A plug-in unit for busway has a 1.5 mm sheet-steel back with a large window in it. A moulded base carrying the plug contacts covers the window and is screwed down along two of its edges. We need a part under each of those edges to take the screws and stiffen the sheet.

Measured from the middle of the back, the four M6 screws stand at -216, -86, 44 and 174 mm in one line. They reach 9.5 mm below the sheet. The window's edge runs parallel, 12 mm from the screw line. The busway's face lies 12 mm below the sheet, and rails at both ends leave 537 mm between them.

Plugging in pushes the base into the box with up to 320 N, shared by two of these parts. Indoor use. 1,000 a year.

The screws need thread and the sheet needs a beam, and one flat bar does both. I use S235, 20 x 10 mm, sawn to 534 mm, with four M6 holes tapped through in a jig. It is welded to the sheet and coated with the box, with the threads plugged to keep them clean.

The 10 mm thickness holds all 9.5 mm of screw and still leaves 2 mm to the busway. The 20 mm width, centred on the screws, stops 2 mm short of the window. The length leaves 1.5 mm to each rail.

Taken as a loose beam with its 160 N share at mid-span, the moment is 160 x 0.534 / 4 = 21 Nm. Across a screw hole the section modulus is 14 x 10² / 6 = 233 mm³, so the stress is about 90 MPa, well under the 235 MPa yield. Sag would be 1.5 mm, and the weld to the sheet reduces it.

The part in FreeCAD (millimetres):

```python
"""Saddle brace. Takes the screws of the moulded base, and stiffens the back against the push of plugging in."""

import FreeCAD as App
import Part
from FreeCAD import Vector

SADDLE_X = 15
STAB_PITCH = 60
BRACE_L, BRACE_W, BRACE_T = 534, 20, 10
POLE_PITCH, COPPER, COPPER_R, BAR_W = 140, 6, 8, 50
POLES = [i * POLE_PITCH + 15 for i in (-1, 0, 1)]  # y of each pole's plane, from the middle of the back
FOOT = COPPER / 2 + COPPER_R + BAR_W / 2  # from a pole's plane to the middle of its plug contact
STABS = [(SADDLE_X + (i - 1) * STAB_PITCH, y - FOOT) for i, y in enumerate(POLES)]
BRACE_YS = [k * 130 for k in (-1.5, -0.5, 0.5, 1.5)]


def drill(shape, d, points, top, depth):
    return shape.cut([Part.makeCylinder(d / 2, depth, Vector(x, y, top - depth)) for x, y in points])


brace = Part.makeBox(BRACE_W, BRACE_L, BRACE_T, Vector(-BRACE_W / 2, -BRACE_L / 2, -BRACE_T))
brace = drill(brace, 6, [(0, y + STABS[1][1]) for y in BRACE_YS], 0, BRACE_T)

result = brace
Part.show(result)
```
